A carriage slides on a mast between two upright steel channels, and their free upper ends need tying together. Measure from the mast's centre. The channels' backs lie 110.4 mm to each side; they are 100 mm deep fore and aft, and their legs reach inward to 58 mm.

Through the part pass the 100 mm square mast, rails 32 mm wide that reach 82 mm to each side, and behind the mast a chain and stops that reach 54 mm sideways and 69.4 mm back. A hood begins 105 mm to the right and 68 mm back, and a motor limits the rear to 88 mm. Two 20 mm rubber buffers sit on top, 98 mm to each side. Twisting pushes one channel forward and the other back with 0.8 kN. There is 31 mm of height; 200 a year.

The channels want to move in opposite directions, so I tie them with a closed ring instead of two separate bars. It is one laser-cut plate of 6 mm S235, welded on top of both.

The opening follows what passes through: 4 mm off the mast, 3.4 mm off the rails' sides, 3 mm off the stops and 4.6 mm behind the chain's end. What remains is a strip of 14 mm in front and 12 mm behind. If they share the 0.8 kN, the rear strip bends with 0.4 kN × 57 mm = 23 N m, about 160 MPa, which S235 bears. Beside the rails the ring is 26 mm wide, enough for a buffer. The rear corners are cut off at a slant, because a square corner would run into the hood.

CAD program (OpenSCAD, mm):

```openscad
// Guide top.

$fn = 96;

MAST = 100;
RAIL = 32;
SIDE_PLAY = 0.4;
PAD = [83, 36, 3];
SHIM_T = 1;  // chosen from 0 to 2 to suit the width over the rails
PAD_X = MAST / 2 + RAIL + SIDE_PLAY;
BEAM_IN = PAD_X + PAD[2] + SHIM_T;
GUIDE_T = 4;
GUIDE_TOP_T = 6;
FOLLOWER_BLOCK = [83, 40, 20];
GUIDE_OUT = BEAM_IN + FOLLOWER_BLOCK[2] + GUIDE_T;
eps = 0.01;

function xy(p) = [p[0], p[1]];
function unit(v) = v / norm(v);

// The arc of radius r in the convex corner p, between its neighbours a and b.
function arc(a, p, b, r) =
    let (
        u = unit(a - p),
        v = unit(b - p),
        half = acos(u * v) / 2,
        centre = p + unit(u + v) * r / sin(half),
        start = p + u * r / tan(half) - centre,
        from = atan2(start[1], start[0]),
        turn = 180 - 2 * half,
        steps = ceil($fn * turn / 360)
    )
    [for (i = [0:steps])
        centre + r * [cos(from + turn * i / steps), sin(from + turn * i / steps)]];

// A closed figure, counterclockwise; the third number is the radius of that corner.
module outline(points) {
    n = len(points);
    polygon([
        for (i = [0:n - 1])
            let (p = points[i])
            each p[2] > 0
                ? arc(xy(points[(i + n - 1) % n]), xy(p), xy(points[(i + 1) % n]), p[2])
                : [xy(p)]
    ]);
}

edge = GUIDE_OUT + 1;
rail = PAD_X + 3;
mast = MAST / 2 + 4;
right = [
    [mast, -mast, 5], [mast, -20, 0],
    [rail, -20, 3], [rail, 20, 3],
    [mast + 3, 20, 0], [mast + 3, 74, 5]
];
left = [for (i = [len(right) - 1:-1:0]) [-right[i][0], right[i][1], right[i][2]]];

module top() {
    difference() {
        linear_extrude(GUIDE_TOP_T)
            outline([
                [-edge, -68, 18], [edge, -68, 18], [edge, 54, 10],
                [70, 86, 10], [-70, 86, 10], [-edge, 54, 10]
            ]);
        translate([0, 0, -eps])
            linear_extrude(GUIDE_TOP_T + 2 * eps)
                outline(concat(right, left));
    }
}

top();
```
